Each half of a broom's rotary brush is a core that carries ring-shaped brush sections of 254 mm bore and 280 mm outside diameter. This part closes the core's inner end and stops the rings from sliding off it. Measured from its ring-side face, a fixed gearbox begins 6 mm behind, and bristles lean in over the edge beyond a radius of 150 mm. It joins a 32 mm hub tube, which runs on a 25.4 mm shaft, to three 25 mm tubes spaced evenly at 114 mm radius. The core may carry 160 Nm before its overload bolt breaks. It lives in wet grit and salt, and 3,000 are needed a year.

A 290 mm disc stands 5 mm proud of the rings all round and stays inside the leaning bristles. At 3 mm thick it leaves 3 mm to the gearbox.

S235 suits it because the hub and all three tubes are welded to it. Three 84 mm windows take out 0.4 kg, a quarter of the plain disc, and leave a spoke towards each tube. The spokes are 51 mm wide at their narrowest. If this end took all 160 Nm, each tube would push with 470 N at 75 mm from that section: 35 Nm, or 27 MPa.

The 26 mm centre hole clears the shaft by 0.3 mm all round. Laser cutting makes disc, windows and hole in one operation, and the welded core is powder coated.

CAD program (CadQuery, mm):

```python
"""Core flange. The gearbox side lies at z = 0, the ring-side face at z = 3."""

import cadquery as cq

BRUSH_SHAFT = 25.4
RETAINER_D = 290
RETAINER_T = 3

result = (
    cq.Workplane("XY")
    .circle(RETAINER_D / 2)
    .circle((BRUSH_SHAFT + 0.6) / 2)
    .extrude(RETAINER_T)
    .faces(">Z")
    .workplane(origin=(0, 0, RETAINER_T))
    .polarArray(78, 60, 360, 3)
    .hole(84)
)
```
